The truck body's box needs a black roof that a hand can lean on with 50 N.

Datum: floor under the wheel axle, x forward, z up. The roof lies on two side walls, inner faces 82 apart and outer faces 86 apart. Their top edge starts at (−62, 163.5), rising 7°, and runs: 3 straight, R450 for 9° downward, 2 straight, R140 for 20°, 2 straight, R35 for 36°, 8.5 straight to x 84. At the rear, two cab walls stand 86 apart.

Cross walls, 2 thick, meet both ends: x −61.5 to −59.5 and x 81 to 83. Each has two tenons, 8 wide, at y ±27, standing 2 high at the rear and 3 at the front.

A sensor stands on the R35 bend. Its two 2.2 mm screws come from inside at y ±11, 22° into the bend, and pull 29 N each in a knock. Its lead, with small contacts, passes at y 0, 16° in. Yearly need: 20.

The curve bends one way only, so a flat blank can follow it. I cut black ABS, 2 mm thick, by laser and bend it hot over a form; 20 a year don't pay for a mould.

The roof is 86 wide. It covers both side walls' edges for gluing, all but the last 2 mm at the front, where its underside ends at the cross wall's front face. It still fits between the cab walls, but with no play: before they are glued on, I file any overhang flush with the side walls. For the hand I take a strip as wide as the span: 50 × 82 / 4 = 1,025 N·mm over 82 × 2² / 6 = 55 mm³ gives 19 MPa, about half of what ABS bears. The curve helps, but a pressing test must confirm it.

Notches 8.25 wide in both ends drop over the cross walls' tenons and hold the roof in place while the glue sets. They are 3 deep at the rear and 3.7 at the front, where the roof slopes steeply. The last bend has two 2.4 mm screw holes and an 11 × 6 slot, long enough for the lead's contacts.

The model, in CadQuery:

```python
"""Roof."""

import math
import cadquery as cq

SIDES = (1, -1)  # left, right
TAPPER_HOLE = 2.4
PANEL = ROOF_T = 2
BOX_IN = 41
CAB_IN = BOX_IN + PANEL
ROOF_START, ROOF_PITCH = (-62, 163.5), 7
ROOF_LEGS = [(3, 450, 9), (2, 140, 20), (2, 35, 36), (6.5, 0, 0)]
TENON_L = 8
TENON_PLAY = 0.25
ROOF_TENON_Y = 27
ROOF_NOTCHES = (3, 3.7)
ROOF_SLOT = (11, 6)
ROOF_SLOT_TURN, ROOF_SCREW_TURN, ROOF_SCREW_Y = 16, 22, 11  # degrees into the roof's last bend


def polar(r, degrees, centre=(0, 0)):
    return (centre[0] + r * math.cos(math.radians(degrees)), centre[1] + r * math.sin(math.radians(degrees)))


def course(start, heading, legs, rise=0):
    """The flats (two points) and arcs (three points) of a bent panel, so far above its underside."""
    here, runs = polar(rise, heading + 90, start), []
    for flat, radius, turn in legs:
        if flat:
            runs.append((here, here := polar(flat, heading, here)))
        if turn:
            way = math.copysign(90, turn)
            r = radius + (rise if turn > 0 else -rise)
            centre = polar(r, heading - way, here)
            runs.append((here, polar(r, heading + way - turn / 2, centre), here := polar(r, heading + way - turn, centre)))
            heading -= turn
    return runs


def trace(profile, runs):
    """Draws flats and arcs on from the profile's last point."""
    for run in runs:
        profile = profile.lineTo(*run[1]) if len(run) == 2 else profile.threePointArc(*run[1:])
    return profile


def strip(start, heading, legs, thickness):
    """The section of a bent panel."""
    top = [run[::-1] for run in course(start, heading, legs, thickness)[::-1]]
    profile = trace(cq.Workplane("XZ").moveTo(*start), course(start, heading, legs))
    return trace(profile.lineTo(*top[0][0]), top).close()


def slope(point, heading):
    """The plane along the roof's underside at a point; x runs along the roof, z points out."""
    dx, dz = polar(1, heading)
    return cq.Plane(origin=(point[0], 0, point[1]), xDir=(dx, 0, dz), normal=(-dz, 0, dx))


def on_roof(turn):
    """The plane that touches the roof's underside so far into its last bend; x runs down the slope, z points out."""
    legs = ROOF_LEGS[:2] + [(*ROOF_LEGS[2][:2], turn)]
    return slope(course(ROOF_START, ROOF_PITCH, legs)[-1][-1], ROOF_PITCH - sum(leg[2] for leg in legs))


runs = course(ROOF_START, ROOF_PITCH, ROOF_LEGS)
ends = ((ROOF_START, ROOF_PITCH), (runs[-1][-1], ROOF_PITCH - sum(leg[2] for leg in ROOF_LEGS)))

roof = strip(ROOF_START, ROOF_PITCH, ROOF_LEGS, ROOF_T).extrude(CAB_IN, both=True)
slot = cq.Workplane(on_roof(ROOF_SLOT_TURN)).slot2D(*ROOF_SLOT).extrude(2 * ROOF_T, both=True)
screws = (
    cq.Workplane(on_roof(ROOF_SCREW_TURN))
    .pushPoints([(0, s * ROOF_SCREW_Y) for s in SIDES])
    .circle(TAPPER_HOLE / 2)
    .extrude(2 * ROOF_T, both=True)
)
roof = roof.cut(slot).cut(screws)
for (point, pitch), depth in zip(ends, ROOF_NOTCHES):
    notches = (
        cq.Workplane(slope(point, pitch))
        .pushPoints([(0, s * ROOF_TENON_Y) for s in SIDES])
        .box(2 * depth, TENON_L + TENON_PLAY, 3 * ROOF_T)
    )
    roof = roof.cut(notches)

result = roof
```
